Job: the lower of two hinged covers on a shielded network jack. It presses a wire cap home, cradles the cable and carries a toothed cable clamp. 500,000 a year. Measure from the centre of the plug face, cable toward −y, z up; mm.

The hinge eyes are 2.0 in diameter at y −14.5, z −6.9, in ears from |x| 5.95 to 6.95. They are open below, 2.0 wide, until their lips are staked over this cover's stubs. The frame's cheeks end at y −15.7, and the upper cover, not this one, shuts against them. The cap is 13.8 square with its back at y −22.0; push it with 80 N. A panel latch 10 wide hangs below the frame back to y −16.3 and must stay clear through 60° of opening.

The upper cover's back is at y −28.2. Two sprung noses come through it at x ±6.1, z 2.6 to 4.0, and must lock this cover.

The clamp's eye has a 1.4 bore at x −6.2, z −0.7, and spans y −32.85 to −29.65. Its teeth run from 12.5 to 13.0 about that centre and load their catch with 20 N. Cables measure 5.5 to 9.0 over the braid, which must be earthed here.

Earthing the braid and holding a hinge, a pivot and a catch in one piece points to cast zinc, nickel plated. The trough parts at the seam, and a forked slide forms the lock pockets.

Press ribs 1.7 thick meet the cap at y −22.02. The front edge stands 0.15 off the cheeks, so that only the upper cover stops there. The floor is cut away 10.6 wide as far as y −17.6, and bevelled, to clear the panel latch.

Two arms rise behind the upper cover to z 6.9. Pockets 0.4 deep take the noses, and ramps on the arms' tops push the noses back as the covers close.

The cradle has a radius of 4.75 and three cross ribs 0.3 high that bite into the braid. A pin of 1.32 carries the clamp's eye. The pawl starts 12.55 from that pin, within the teeth's depth, and its underside is raked so that load draws the tooth in.

The model, in FreeCAD:

```python
"""Lower shell."""

import FreeCAD as App
import Part
from FreeCAD import Vector
from math import cos, radians, sin, tan

WALL, PLAY = 1.0, 0.1
DRAFT = 0.6
SHELL_DRAFT = 1.0
EDGE_R = 0.3
CHEEK_Y = -15.7
CHEEK_Z = 3.3
ROOM_X = 5.95
HINGE_Y = -14.5
HINGE_Z = 6.9
STUB_D = 1.9
SHELL_X, SHELL_Z, SEAM, SIDE_T, CHEEK_GAP = 8.15, 9.3, 0.02, 0.95, 0.15
NOSE_Y, ROOF_Y, BACK_Y, SCARF = -13.4, -15.5, -28.2, 1.4
ROOF_Z = SHELL_Z - WALL
ARM_X, ARM_Y, ARM_TOP, HEEL_Y, HEEL_Z = 5.2, -29.5, 6.9, -28.6, -7.5
ARM_FRONT = BACK_Y - PLAY
ARM_RAMP = 0.7
RIB_X = 5.2
RIB_FOOT_X = 3.8
RIB_T = 1.7
CATCH_X = 6.1
CATCH_LOW = 2.6
CATCH_TOP = 4.0
POCKET = 0.4
NECK_Y, FLANGE_T, FLANGE_X, FLANGE_Z = -33.9, 0.85, 7.55, -6.6
ENTRY_R, ENTRY_Z, SADDLE_X, SADDLE_Z, SADDLE_T = 4.75, 0.25, 3.0, -0.85, 0.9
GRIP_Y, GRIP_H, GRIP_ARC = (-32.8, -31.2, -29.6), 0.3, 70   # cross ribs on the saddle
PIVOT_X, PIVOT_Z, PIVOT_D = -6.2, -0.7, 1.4
PAWL_X, PAWL_Z, PAWL_W, PAWL_T, PAWL_RAKE, BAR_Z = 6.35, -1.1, 0.55, 0.35, 0.2, -2.2   # its underside is raked
CAP_BACK = -22.0
PRESS_RIB_Y = CAP_BACK - SEAM   # these ribs cam the cap home as the shells shut
LATCH_W = 10.0
FLOOR_Y = -17.6

# The y, z plane at x = 0; it faces +x
PROFILE = App.Placement(Vector(0, 0, 0), App.Rotation(Vector(1, 1, 1), 120))


def across(y):
    """The x, z plane at y; it faces the cable."""
    return App.Placement(Vector(0, y, 0), App.Rotation(Vector(1, 0, 0), 90))


def level(z):
    """The x, y plane at z."""
    return App.Placement(Vector(0, 0, z), App.Rotation())


def rect(u0, u1, v0, v1):
    return [(u0, v0), (u1, v0), (u1, v1), (u0, v1)]


def mirrored(half):
    """An outline that is symmetric about u = 0."""
    return half + [(-u, *rest) for u, *rest in reversed(half)]


def lean(height):
    """How far a shell's drafted wall leans over that height."""
    return abs(height) * tan(radians(SHELL_DRAFT))


def pad(plane, outline, amount, both=False):
    """One feature: draws an outline, whose corners (u, v, r) are rounded, and extrudes it."""
    base = -amount if both else 0
    points = [Vector(p[0], p[1], base) for p in outline]
    corners = []
    for i, point in enumerate(points):
        if len(outline[i]) == 2:
            corners.append([point])
            continue
        r = outline[i][2]
        before = (points[i - 1] - point).normalize()
        after = (points[(i + 1) % len(points)] - point).normalize()
        half = before.getAngle(after) / 2
        middle = point + (before + after).normalize() * (r / sin(half) - r)
        corners.append([point + before * (r / tan(half)), middle, point + after * (r / tan(half))])
    edges = []
    for i, corner in enumerate(corners):
        edges.append(Part.LineSegment(corners[i - 1][-1], corner[0]).toShape())
        if len(corner) == 3:
            edges.append(Part.Arc(*corner).toShape())
    solid = Part.Face(Part.Wire(edges)).extrude(Vector(0, 0, amount - base))
    solid.Placement = plane
    return solid


def shell_section(x=SHELL_X, corner=()):
    """The drafted section of the lower shell, x to each side at the seam."""
    return mirrored([(x, 0), (x - lean(SHELL_Z), -SHELL_Z, *corner)])


def shell_room():
    """A shell's hollow, as far as its roof reaches."""
    back = BACK_Y + WALL
    corner = [(back + lean(HEEL_Z), HEEL_Z + 0.3), (back + 1.1, -ROOF_Z)]
    profile = [(NOSE_Y, 0), (back, 0), *corner, (NOSE_Y, -ROOF_Z)]
    room = pad(across(NOSE_Y), shell_section(SHELL_X - SIDE_T), NOSE_Y - BACK_Y)
    return room.common(pad(PROFILE, profile, SHELL_X, both=True))


def cable_entry():
    low_right, high_right = Vector(ENTRY_R, NECK_Y, SADDLE_Z), Vector(ENTRY_R, NECK_Y, ENTRY_Z)
    low_left, high_left = Vector(-ENTRY_R, NECK_Y, SADDLE_Z), Vector(-ENTRY_R, NECK_Y, ENTRY_Z)
    slot = Part.Wire([
        Part.LineSegment(low_right, high_right).toShape(),
        Part.Arc(high_right, Vector(0, NECK_Y, ENTRY_Z + ENTRY_R), high_left).toShape(),
        Part.LineSegment(high_left, low_left).toShape(),
        Part.Arc(low_left, Vector(0, NECK_Y, SADDLE_Z - ENTRY_R), low_right).toShape(),
    ])
    return Part.Face(slot).extrude(Vector(0, BACK_Y + 1.3 * WALL - NECK_Y, 0))


def grip_ribs(radius):
    """Cross ribs that bite into the braid, on the saddle's seat of that radius."""
    centre, axis = Vector(0, 0, SADDLE_Z), Vector(0, 1, 0)
    corner_r = GRIP_H / cos(radians(30))
    ribs = []
    for y in GRIP_Y:
        hexagon = [
            Vector(0, y + corner_r * cos(radians(a)), SADDLE_Z - radius + corner_r * sin(radians(a)))
            for a in range(0, 360, 60)
        ]
        face = Part.Face(Part.makePolygon(hexagon + hexagon[:1]))
        face.rotate(centre, axis, -GRIP_ARC / 2)
        ribs.append(face.revolve(centre, axis, GRIP_ARC))
    return ribs


def trough(back, cheek_gap, rib_back):
    """What both shells share: walls, press ribs and hinge stubs. back: the side's outline at the cable end."""
    edge = CHEEK_Y - cheek_gap
    front = [(edge, -SEAM), (edge, -CHEEK_Z - 0.05), (NOSE_Y, -6.05), (NOSE_Y, -8.05), (ROOF_Y, -SHELL_Z)]
    inner, in_wall = SHELL_X - SIDE_T - lean(HINGE_Z), SHELL_X - SIDE_T / 2
    slope = lean(ROOF_Z - SEAM)
    rib = [(rib_back, -ROOF_Z), (PRESS_RIB_Y, -ROOF_Z), (PRESS_RIB_Y - slope, -SEAM), (rib_back + slope, -SEAM)]
    ribs = pad(PROFILE, rib, in_wall, both=True)
    ribs = ribs.cut(pad(across(CAP_BACK), mirrored([(RIB_X, 0), (RIB_FOOT_X, -ROOF_Z)]), CAP_BACK - BACK_Y))

    shell = pad(across(NOSE_Y), shell_section(corner=[EDGE_R]), NOSE_Y - ARM_Y)
    shell = shell.common(pad(PROFILE, front + back, SHELL_X, both=True))
    shell = shell.cut(shell_room())
    shell = shell.cut(pad(level(-HINGE_Z), rect(-inner, inner, ROOF_Y, NOSE_Y), -SHELL_Z))
    shell = shell.fuse(ribs)
    for side in (1, -1):
        stub = Part.makeCylinder(
            STUB_D / 2, in_wall - ROOM_X, Vector(side * ROOM_X, HINGE_Y, -HINGE_Z), Vector(side, 0, 0)
        )
        shell = shell.fuse(stub)
    return shell.removeSplitter()


heel, rim_x, notch = [(HEEL_Y + 1.7, -SHELL_Z, 0.5), (HEEL_Y, HEEL_Z, 0.5)], SHELL_X - SIDE_T, LATCH_W / 2 + 0.3
shell = trough(heel + [(HEEL_Y - PLAY, -4.1), (ARM_Y, PAWL_Z), (ARM_Y, -SEAM)], CHEEK_GAP, PRESS_RIB_Y - RIB_T)

# The back lies sunk between two rims, up to the roots of the arms
sunk = [(BACK_Y + lean(SHELL_Z), -SHELL_Z), (BACK_Y, -2.6), (ARM_Y, PAWL_Z), (ARM_Y, -SHELL_Z)]
shell = shell.cut(pad(PROFILE, sunk, rim_x, both=True))
shell = shell.cut(pad(across(BACK_Y), rect(-ARM_X, ARM_X, -2.6, 0), BACK_Y - ARM_Y))

# The floor ends behind the panel latch, with a bevel that clears it as the shell opens
floor = [(NOSE_Y, -ROOF_Z), (FLOOR_Y, -ROOF_Z), (FLOOR_Y, -ROOF_Z - 0.5), (FLOOR_Y - 1.4, -SHELL_Z), (NOSE_Y, -SHELL_Z)]
shell = shell.cut(pad(PROFILE, floor, notch, both=True))

# Two arms with the catch's pockets; their tops are ramped, so that the shells shut in either order
face = [(ARM_X, -SEAM), (SHELL_X, -SEAM), (SHELL_X - lean(ARM_TOP), ARM_TOP, 1.3), (ARM_X + lean(ARM_TOP), ARM_TOP, 1.3)]
side = [(ARM_Y, -SEAM), (ARM_Y + lean(ARM_TOP + SEAM), ARM_TOP), (ARM_FRONT - ARM_RAMP, ARM_TOP), (ARM_FRONT, ARM_TOP - 1.3 * ARM_RAMP),
        (ARM_FRONT, SCARF), (ARM_FRONT + SCARF, -SEAM)]
arm = pad(across(ARM_Y), face, ARM_Y - BACK_Y - SCARF)
arm = arm.common(pad(PROFILE, side, SHELL_X))
arm = arm.cut(pad(level(-SEAM), rect(0, rim_x, BACK_Y + WALL, NOSE_Y), WALL))
arm_back = min(arm.Faces, key=lambda f: f.CenterOfMass.y)
arm = arm.makeFillet(0.15, [e for e in arm_back.Edges if e.CenterOfMass.z > 0])
shell = shell.fuse(arm).fuse(arm.mirror(Vector(0, 0, 0), Vector(1, 0, 0)))
for s in (1, -1):
    pocket = rect(s * (CATCH_X - 0.4), s * (CATCH_X + 0.7), CATCH_LOW - PLAY, CATCH_TOP + 0.06)
    shell = shell.cut(pad(across(ARM_FRONT), pocket, POCKET))

# Cradle: end flange, ribbed saddle, the clamp's pivot and the pawl for its teeth
flange_lean = abs(FLANGE_Z) * tan(radians(DRAFT))
flange_side = [(NECK_Y, PIVOT_Z), (NECK_Y + FLANGE_T, PIVOT_Z),
               (NECK_Y + FLANGE_T - flange_lean, PIVOT_Z + FLANGE_Z), (NECK_Y + flange_lean, PIVOT_Z + FLANGE_Z)]
flange = pad(across(NECK_Y), mirrored([(FLANGE_X, -SEAM, 0.55), (FLANGE_X, FLANGE_Z, 5.9)]), -FLANGE_T)
flange = flange.common(pad(PROFILE, flange_side, SHELL_X, both=True))
flange = flange.fuse(pad(across(NECK_Y), mirrored([(FLANGE_X, -SEAM, 0.55), (FLANGE_X, PIVOT_Z)]), -FLANGE_T))

root_y = NECK_Y + FLANGE_T / 2
saddle = Part.makeCylinder(ENTRY_R + SADDLE_T, BACK_Y - NECK_Y, Vector(0, root_y, SADDLE_Z), Vector(0, 1, 0))
saddle = saddle.common(pad(across(root_y), rect(-SADDLE_X, SADDLE_X, FLANGE_Z, 0), NECK_Y - BACK_Y))
pivot = Part.makeCylinder(
    PIVOT_D / 2 - 0.04, ARM_Y - NECK_Y + FLANGE_T / 2, Vector(PIVOT_X, root_y, PIVOT_Z), Vector(0, 1, 0)
)
pawl = [(PAWL_X, PAWL_Z), (PAWL_X + PAWL_W, PAWL_Z + PAWL_RAKE), (PAWL_X + PAWL_W, BAR_Z), (FLANGE_X, BAR_Z, 0.3),
        (FLANGE_X, -SEAM, 0.55), (FLANGE_X - 0.6, -SEAM), (PAWL_X, PAWL_Z + PAWL_T)]
cradle = flange.fuse(saddle).fuse(pivot).fuse(pad(across(root_y), pawl, NECK_Y - BACK_Y))

result = shell.fuse(cradle).removeSplitter().cut(cable_entry())
for rib in grip_ribs(ENTRY_R):
    result = result.fuse(rib)
result = result.removeSplitter()
Part.show(result)
```
